Each wheel axle of a robot vacuum turns in two plain bearings, four to a robot: 400,000 a year. They must last the robot's life without oiling, close to carpet dust.

- Axle: ground steel, 4.95 across, up to 85 rpm in both directions.
- Load: up to 65 N across the axle.
- Housing: ABS, with a seat 5 deep. It narrows from 10.24 across at the mouth to 9.94 halfway down, and ends in a shoulder with a 6 mm hole; the corner at the shoulder is filled by a cone 0.6 high and 0.4 wide. At the seat's mouth there is spare plastic that heat can form inward.

The bearing must neither turn nor creep out of the soft housing. Assemblers should not have to look which way round it goes.

Oil held in the pores of sintered bronze feeds the axle for life, and pressing powder to shape suits 400,000 a year.

The bush is 5 long with a 5 mm bore, sized after sintering, which leaves 0.05 on the axle. The pressure is 65 / (5 x 5) = 2.6 MPa at a sliding speed of 0.02 m/s, light work for this material.

Outside it measures 10, a press of 0.06 in the inner half of the plastic seat; the wider mouth leads it in. As ABS relaxes in time, the press alone is not trusted. Each end is stepped down by 0.6 over a length of 0.6. At the mouth the step gives the heat-formed plastic something to hold without standing proud of the face. At the bottom it clears the cone in the corner.

The oil also reaches the ABS, which the press stretches by 0.06 / 9.94 = 0.6%. Many oils, esters above all, crack ABS under strain. So the bushes are ordered filled with a synthetic hydrocarbon (PAO) oil that its maker clears for ABS under that strain.

Both ends are alike, so it fits either way round.

The part in build123d (millimetres):

```python
"""Bush. Its pores hold a PAO oil cleared for ABS under strain."""

from build123d import *

AXLE_D = 5
BUSH_D = 10
BUSH_L = 5
BUSH_STEP = 0.6


def turned(profile, at=((0, 0),), mode=Mode.ADD, on=Plane.XY):
    """Revolves a profile of (radius, z) about an upright axis at each point; a third number blends that corner."""
    with BuildSketch(Plane.XZ, mode=Mode.PRIVATE) as section:
        Polygon(*[corner[:2] for corner in profile], align=None)
        for r, z, blend in (corner for corner in profile if len(corner) == 3 and corner[2]):
            fillet(section.vertices().sort_by_distance((r, z, 0))[0], blend)
    body = revolve(section.sketch, Axis.Z, mode=Mode.PRIVATE)
    add([on * Pos(*p) * body for p in at], mode=mode)


with BuildPart() as bush:
    r, step = BUSH_D / 2, BUSH_STEP
    turned([(AXLE_D / 2, 0), (r - step - 0.15, 0), (r - step, step), (r, step), (r, BUSH_L - step), (r - step, BUSH_L - step), (r - step - 0.15, BUSH_L), (AXLE_D / 2, BUSH_L)])

result = bush.part
```
